- The grip by which one hand opens and shuts a heavy chamber door, at any height along its edge.
- Two round posts, 18 mm across, hold it 36 mm off the door. Their axes are 675 mm apart, and their ends will be hollowed to suit the bar.
- Datum: where the bar rests on each post. An M8 screw stands 12.5 mm beyond it, along the post's axis.
- The door is 710 mm high, with a post's axis 17.5 mm from each end; nothing may stick out past its ends.
- Pull: up to 150 N, at worst halfway between the posts.
- Bare hands, solvent wipes, room air. The chamber is baked at up to 80 °C.
- 100 a year.

A round bar suits a hand at any height and needs almost no work: 6061-T6, 20 mm across, sawn to the door's 710 mm, faced and chamfered 0.5 mm at the ends.

The pull at mid-span gives 150 x 675/4 = 25,300 N mm, or 32 MPa, and the bar bends under 2 mm.

The diameter also has to hide the screws. In aluminium I want a thread about 1.5 diameters long; the screws' 12.5 mm gives that. Each hole is tapped 14.5 mm deep and drilled 16.5 at full width. The drill's point goes 2 mm deeper and leaves 1.5 mm of metal, so the front of the grip stays unbroken. Both holes are drilled in one jig, which holds the 675 mm pitch.

Anodising keeps the bare metal from marking hands. It doesn't keep them from heat: in an 80 °C bake the bar comes close to the door's heat near the posts, well above the 50 °C or so that a bare hand can grip. So I ask the door's designer for a hot-surface label on the door's front, 50 mm square, at mid-height, with its middle 55 mm inward from the bar's axis. It carries the warning sign ISO 7010 W017 and the words "Let the handle cool below 45 °C before you grip it". It is laminated polyester, with a glue rated above 80 °C, and stands up to solvent wipes. Seen from the front, 20 mm of bare door lies between the bar and the label, so the bar doesn't hide it. The model doesn't have this label yet.

CAD program (build123d, mm):

```python
"""Handle bar. The origin is its middle, y runs along it, and z points to the door: it rests on the posts at z = BAR_D / 2."""

from build123d import *

CORE = {4: 3.3, 5: 4.2, 6: 5, 8: 6.8}
BLIND = {4: (9.5, 12), 5: (10.5, 15), 6: (14, 17), 8: (14.5, 16.5)}  # depth of thread and of drill
DOOR_H = 710
BAR_D = 20
CORNER_Z = 337.5
CORNERS = (CORNER_Z, -CORNER_Z)  # the posts' axes, from the bar's middle
EDGE = 0.5  # chamfer on the bar's ends
DOWN = (Align.CENTER, Align.CENTER, Align.MAX)


def on_top(points, z):
    return Locations(*[Pos(x, y, z) for x, y in points])


def blind_thread(d):
    Cylinder(d / 2, BLIND[d][0], align=DOWN, mode=Mode.SUBTRACT)
    Cylinder(CORE[d] / 2, BLIND[d][1], align=DOWN, mode=Mode.SUBTRACT)


with BuildPart() as bar:
    Cylinder(BAR_D / 2, DOOR_H, rotation=(90, 0, 0))
    chamfer(bar.edges().filter_by(GeomType.CIRCLE), EDGE)
    with on_top([(0, z) for z in CORNERS], BAR_D / 2):
        blind_thread(8)

result = bar.part
```
